This part shields a motor's encoder from dust and water jets and lets its lead out. z = 0 is its rim, +z points to the motor, y up.

- Bracket: face at z = 0.8, a 60 mm cross with 39 mm lobes. Its 51 mm platform reaches z = -0.7. A 1 mm gasket between must be held at 0.8.
- Screw heads, 5.5 mm across, stand at (16, 26.5) and each quarter turn, to z = -2.2. M3 threads for this part lie at (-16, 26.5) and each quarter turn.
- Encoder: 46 mm across, to z = -16.1.
- Lead: 6.4 mm, through (0, 34.6, -7.3), leaning 25° toward the motor. Its hexagonal ferrule, 8 mm over flats and 4.5 long, must not move or twist. A cap above squeezes a rubber bush, 10.9 x 12 mm and 2 mm thick, onto lead, ferrule and this part's seat, to keep water out and the ferrule down. The cap has two 2.2 mm thread-forming screws, 7.5 mm either side.
- Room: to z = -35 and 48 mm above the axis.
- Mould slides run only square to the opening direction.
- 100,000 a year; flame-retardant.

The shape is too involved to machine whole at 100,000 a year, so it is moulded in flame-retardant PBT with 30% glass, walls 2.2 mm thick and 1° of draft.

The room is 17 mm deep, 0.9 mm beyond the encoder. Notches 4.7 mm deep clear the bracket's screw heads, and the boss walls round them centre the cover on the platform. Round its own four screws, collars 0.8 mm high meet the bracket and set the gasket's squeeze.

The lead's outlet is a block 21 mm wide with a seat sloping at 25°. A slide from above forms that seat and cores out the block, leaving a rib for the cap's screws and a boss round the ferrule.

No slide can follow the slope, so three features are machined after moulding: the hexagonal pocket, 8.15 mm over flats and 4.5 mm deep; the 6.7 mm way for the lead; and two 1.85 mm screw pilots. The pocket's flats stop the ferrule from turning, and its floor stops it from being pushed in.

CAD program (FreeCAD, mm):

```python
"""Encoder cover."""

import math
import FreeCAD as App
import Part
from FreeCAD import Vector

SQUARE = 60
LOBE, LOBE_R, SCALLOP_R = 39, 2.5, 4.5  # the section is a cross; its scallops let a key reach the mounting screws
GASKET_GAP = 0.8
COVER_L = 19.2
SCREW_OUT, SCREW_ASIDE = 26.5, 16  # the screws in the corners of the lobes
NOTCH_W = 6.6
DRAFT = 1
M3_CLEAR = 3.4
COVER_WALL, COVER_EDGE_R = 2.2, 0.8
HEAD_ROOM, HEAD_SUNK = 4.7, 1.3  # depth of the notches over the frame screws, and of the seats of the cover screws
FRAME_BOSS_R, COVER_BOSS_R, CORE_OUT_D, COLLAR_OD = 5.2, 3.8, 4, 5.2
OUTLET_W, OUTLET_SLOPE, OUTLET_BACK_SLOPE = 21, 25, 35
OUTLET_AT = (34.6, -7.3)  # where the lead passes the sloping seat: above the axis, and from the cover's rim
OUTLET_BACK = 35.7  # height of its rear edge
CAP_T = 3.2
CAP_SCREW_AT = 7.5
CAP_PILOT_D = 1.85
CAP_PILOT_L = 5.5
FERRULE_OVER = 1.6
FERRULE_R = 1
FERRULE_PLAY = 0.15
ENCODER_FERRULE_L = 4.5
LEAD_PLAY = 0.3
LEAD_WAY_L = 10
OUTLET_POCKET, OUTLET_POCKET_AT, OUTLET_POCKET_FLOOR, OUTLET_RIB, OUTLET_RIB_AT = (17, 12), -8.8, 30.2, 5.6, -8.2  # cored out but for a rib for the screws
BUSH_LAND_D, FERRULE_BOSS_D, FERRULE_BOSS_FOOT = 12.4, 10.8, 32.8  # what the coring leaves under the bush and round the ferrule
ENCODER_LEAD_D = 6.4


def tan(degrees):
    return math.tan(math.radians(degrees))


def turned(x, y, degrees):
    a = math.radians(degrees)
    return (x * math.cos(a) - y * math.sin(a), x * math.sin(a) + y * math.cos(a))


def four(x, y):
    return [tuple(round(v, 6) for v in turned(x, y, 90 * k)) for k in range(4)]


FRAME_SCREWS = four(SCREW_ASIDE, SCREW_OUT)
COVER_SCREWS = four(-SCREW_ASIDE, SCREW_OUT)
CAP_SCREWS = [(-CAP_SCREW_AT, 0), (CAP_SCREW_AT, 0)]
OUTLET = App.Placement(Vector(0, *OUTLET_AT), App.Rotation(Vector(1, 0, 0), OUTLET_SLOPE - 90))  # the cap's seat


def outline(rounds, inset=0, z=0):
    """A closed wire of arcs (x, y, radius) and their tangents, counterclockwise; a hollow arc has a negative radius."""
    normals = []
    for (x0, y0, r0), (x1, y1, r1) in zip(rounds, rounds[1:] + rounds[:1]):
        across = round((r0 - r1) / math.hypot(x1 - x0, y1 - y0), 12)
        a = math.atan2(y1 - y0, x1 - x0) - math.acos(across)
        normals.append(Vector(math.cos(a), math.sin(a), 0))
    arcs = []
    for i, (x, y, r) in enumerate(rounds):
        first, last = normals[i - 1], normals[i]
        middle = first + last
        middle.normalize()
        arcs.append([Vector(x, y, z) + n * (r - inset) for n in (first, middle, last)])
    edges = []
    for i, (start, middle, end) in enumerate(arcs):
        following = arcs[(i + 1) % len(arcs)][0]
        if (following - end).Length > 1e-4:
            edges.append(Part.Arc(start, middle, end).toShape())
            edges.append(Part.LineSegment(end, following).toShape())
        else:
            edges.append(Part.Arc(start, middle, following).toShape())
    return Part.Wire(edges)


def drafted(rounds, z, depth, taper):
    """The outline carried down from z, narrowing by the taper."""
    return Part.makeLoft([outline(rounds, 0, z), outline(rounds, depth * tan(taper), z - depth)], True, True)


def nestled(a, b, r):
    """An arc of radius r in the nook between two hollow arcs."""
    (x0, y0, r0), (x1, y1, r1) = a, b
    d = math.hypot(x1 - x0, y1 - y0)
    ux, uy = (x1 - x0) / d, (y1 - y0) / d
    along = (d ** 2 + (r - r0) ** 2 - (r - r1) ** 2) / (2 * d)
    aside = math.sqrt((r - r0) ** 2 - along ** 2)
    return (x0 + along * ux - aside * uy, y0 + along * uy + aside * ux, r)


def all_round(quarter):
    return [(*turned(x, y, 90 * k), r) for k in range(4) for x, y, r in quarter]


def cross_outline():
    """The cover's outside, a cross like the bracket's."""
    out, aside, scallop = SQUARE / 2 - LOBE_R, LOBE / 2 - LOBE_R, LOBE / 2 + SCALLOP_R
    return all_round([(out, aside, LOBE_R), (scallop, scallop, -SCALLOP_R), (aside, out, LOBE_R)])


def cover_room_outline():
    r = 1
    out = SQUARE / 2 - COVER_WALL - r
    at = LOBE / 2 + SCALLOP_R
    scallop = (at, at, -SCALLOP_R - COVER_WALL)
    cover_boss = (SCREW_OUT, SCREW_ASIDE, -COVER_BOSS_R)
    frame_boss = (SCREW_ASIDE, SCREW_OUT, -FRAME_BOSS_R)
    return all_round([
        (out, SCREW_ASIDE - math.sqrt((COVER_BOSS_R + r) ** 2 - (out - SCREW_OUT) ** 2), r),
        cover_boss,
        nestled(cover_boss, scallop, r),
        scallop,
        nestled(scallop, frame_boss, r),
        frame_boss,
        (SCREW_ASIDE - math.sqrt((FRAME_BOSS_R + r) ** 2 - (out - SCREW_OUT) ** 2), out, r),
    ])


def corner_outlines(screws):
    """Room for a screw's head in the corner of each lobe, open to both faces."""
    r = NOTCH_W / 2 - 0.3
    h = 1.5 * NOTCH_W / 2 - r
    corners = []
    for x, y in screws:
        cx, cy = x + math.copysign(NOTCH_W / 4, x), y + math.copysign(NOTCH_W / 4, y)
        corners.append([(cx - h, cy - h, r), (cx + h, cy - h, r), (cx + h, cy + h, r), (cx - h, cy + h, r)])
    return corners


def cover_outlet():
    ends = []
    for inset, z in ((0, 0), (COVER_L * tan(DRAFT), -COVER_L)):
        w, y = OUTLET_W / 2 - inset, SQUARE / 2
        ends.append(Part.makePolygon([
            Vector(-w, y - w, z), Vector(w, y - w, z), Vector(w, y + w, z), Vector(-w, y + w, z), Vector(-w, y - w, z),
        ]))
    block = Part.makeLoft(ends, True, True)

    # The sloping seat and the roof behind it
    seat, roof = tan(OUTLET_SLOPE), tan(OUTLET_BACK_SLOPE)
    seat_y = OUTLET_AT[0] + OUTLET_AT[1] * seat  # at the rim
    roof_y = OUTLET_BACK + COVER_L * roof
    ridge_z = (seat_y - roof_y) / (seat + roof)
    side = [
        (0, 1),
        (seat_y - seat, 1),
        (seat_y - ridge_z * seat, ridge_z),
        (OUTLET_BACK - roof, -COVER_L - 1),
        (0, -COVER_L - 1),
        (0, 1),
    ]
    profile = Part.Face(Part.makePolygon([Vector(-SQUARE / 2, y, z) for y, z in side]))
    return block.common(profile.extrude(Vector(SQUARE, 0, 0)))


def cover_envelope():
    cover = drafted(cross_outline(), 0, COVER_L, DRAFT)
    cover = cover.makeFillet(COVER_EDGE_R, [e for e in cover.Edges if e.CenterOfMass.z < -COVER_L + 0.01])
    cover = cover.fuse(cover_outlet()).removeSplitter()
    seats = [drafted(c, HEAD_SUNK - COVER_L, HEAD_SUNK + 1, -3 * DRAFT) for c in corner_outlines(COVER_SCREWS)]
    return cover.cut(seats)


def cover_hollows():
    """All that opens toward the motor: the room, the notches over the frame screws, the cored bosses and the screw holes."""
    deep = COVER_L - COVER_WALL
    room = drafted(cover_room_outline(), 0, deep, DRAFT)
    room = room.makeFillet(0.6, [e for e in room.Edges if e.CenterOfMass.z < -deep + 0.01])
    others = [drafted(c, 0, HEAD_ROOM, 3 * DRAFT) for c in corner_outlines(FRAME_SCREWS)]
    for x, y in FRAME_SCREWS:
        others.append(Part.makeCone(CORE_OUT_D / 2 - deep * tan(DRAFT), CORE_OUT_D / 2, deep, Vector(x, y, -deep)))
    for x, y in COVER_SCREWS:
        others.append(Part.makeCone(M3_CLEAR / 2 - 0.1, M3_CLEAR / 2 + 0.1, COVER_L + GASKET_GAP - HEAD_SUNK, Vector(x, y, HEAD_SUNK - COVER_L)))
    return room.multiFuse(others).removeSplitter()


def ferrule_outline(lead, play=0):
    """A hexagon with its flats toward x."""
    r = FERRULE_R + play / 2
    out = ((lead + FERRULE_OVER + play) / 2 - r) / math.cos(math.radians(30))
    return [(*turned(out, 0, 30 + 60 * k), r) for k in range(6)]


def outlet_drill(d, length, x=0, y=0):
    """A cylinder from the cap's seat down into the cover."""
    return Part.makeCylinder(d / 2, length, Vector(x, y, -length)).transformed(OUTLET.toMatrix())


def outlet_pockets():
    top = App.Placement(Vector(0, OUTLET_BACK + CAP_T, 0), App.Rotation(Vector(0, 1, 1), 180))
    r = 0.5
    w = OUTLET_POCKET[0] / 2 - r
    low, high = OUTLET_POCKET_AT - OUTLET_POCKET[1] / 2 + r, OUTLET_POCKET_AT + OUTLET_POCKET[1] / 2 - r
    rib_low, rib_high = OUTLET_RIB_AT - OUTLET_RIB / 2 - r, OUTLET_RIB_AT + OUTLET_RIB / 2 + r
    land = (0, OUTLET_AT[1], -BUSH_LAND_D / 2)

    def beside_land(y):
        return math.sqrt((BUSH_LAND_D / 2 + r) ** 2 - (y - OUTLET_AT[1]) ** 2)

    a, b, c = beside_land(rib_low), beside_land(rib_high), beside_land(high)
    outlines = [
        [(-w, low, r), (w, low, r), (w, rib_low, r), (a, rib_low, r), land, (-a, rib_low, r), (-w, rib_low, r)],
        [(w, rib_high, r), (w, high, r), (c, high, r), land, (b, rib_high, r)],
        [(-w, high, r), (-w, rib_high, r), (-b, rib_high, r), land, (-c, high, r)],
    ]
    depth = OUTLET_BACK + CAP_T - OUTLET_POCKET_FLOOR
    foot_w = ENCODER_LEAD_D + FERRULE_OVER
    foot = Part.makeBox(foot_w, OUTLET_W, OUTLET_W, Vector(-foot_w / 2, FERRULE_BOSS_FOOT - OUTLET_W, OUTLET_POCKET_AT - OUTLET_W / 2))
    boss = outlet_drill(FERRULE_BOSS_D, LEAD_WAY_L)
    return [drafted(o, 0, depth, DRAFT / 2).transformed(top.toMatrix()).cut(boss).cut(foot) for o in outlines]


def cover_moulding():
    collars = [Part.makeCylinder(COLLAR_OD / 2, GASKET_GAP, Vector(x, y, 0)) for x, y in COVER_SCREWS]  # stops that set the gasket's squeeze
    cover = cover_envelope().multiFuse(collars).removeSplitter()
    cover = cover.cut(cover_hollows())
    for pocket in outlet_pockets():
        cover = cover.cut(pocket)
    return cover


cover = cover_moulding()
# The ferrule's pocket, the lead's way and the screws' pilots lie aslant of any pull, so they are machined
ferrule = Part.Face(outline(ferrule_outline(ENCODER_LEAD_D, FERRULE_PLAY))).extrude(Vector(0, 0, -ENCODER_FERRULE_L))
cover = cover.cut(ferrule.transformed(OUTLET.toMatrix()))
cover = cover.cut(outlet_drill(ENCODER_LEAD_D + LEAD_PLAY, LEAD_WAY_L))
for x, y in CAP_SCREWS:
    cover = cover.cut(outlet_drill(CAP_PILOT_D, CAP_PILOT_L, x, y))

result = cover.removeSplitter()
Part.show(result)
```
